Two parallel beams carry a welding power source in front of a column and a cabinet behind it; 80 are needed a year. Take the column's axis as the datum. Each beam's outer face lies 395 mm to one side. It rests on a round foot plate of 410 mm radius. Cross trays lie 100 mm above that plate, centred 1,320 and 700 mm in front of the axis, and each loads each beam with 1.03 kN. A deck behind needs support to 1,200 mm. Nut blocks 80 mm high sit against the outer face, 385 mm in front of and behind the axis, and push up with 4 kN when the column is locked. The machine works indoors.

The beam is a long cantilever that needs flat faces for welding and little else, so I saw it from S235 channel, 100 x 50 x 6 mm. The 100 mm depth fills the height between foot plate and trays. The channel's flat back faces outward and takes the nut blocks.

The outer face leaves the foot plate about 110 mm from the axis. From there the power source bends the beam with 1.03 x (1.21 + 0.59) = 1.85 kN m. The section modulus is 33,400 mm³, so the stress is 56 MPa, and the front tray sinks about 2 mm.

The length is 2,570 mm: 1,370 in front, to the front tray's outer edge, and 1,200 behind, to the deck's edge. Square saw cuts are enough, and the beam has no holes, since everything on it is welded.

The model, in CadQuery:

```python
"""Platform beam. The origin is at mid-length, 85 mm in front of the column's axis, and at mid-height of the outer face.

z runs along the beam, x is upright, and y points inward, to the column's side.
"""

import cadquery as cq

CHANNEL = (100, 50, 6)
BEAM_FRONT = -1370
BEAM_BACK = 1200


def mirrored(points):
    """An outline from its right half."""
    return [*points, *((-x, y) for x, y in reversed(points))]


def channel(w, h, wall):
    return mirrored([(w / 2, 0), (w / 2, h), (w / 2 - wall, h), (w / 2 - wall, wall)])


beam = (
    cq.Workplane("XY")
    .polyline(channel(*CHANNEL))
    .close()
    .extrude((BEAM_BACK - BEAM_FRONT) / 2, both=True)
)

result = beam
```
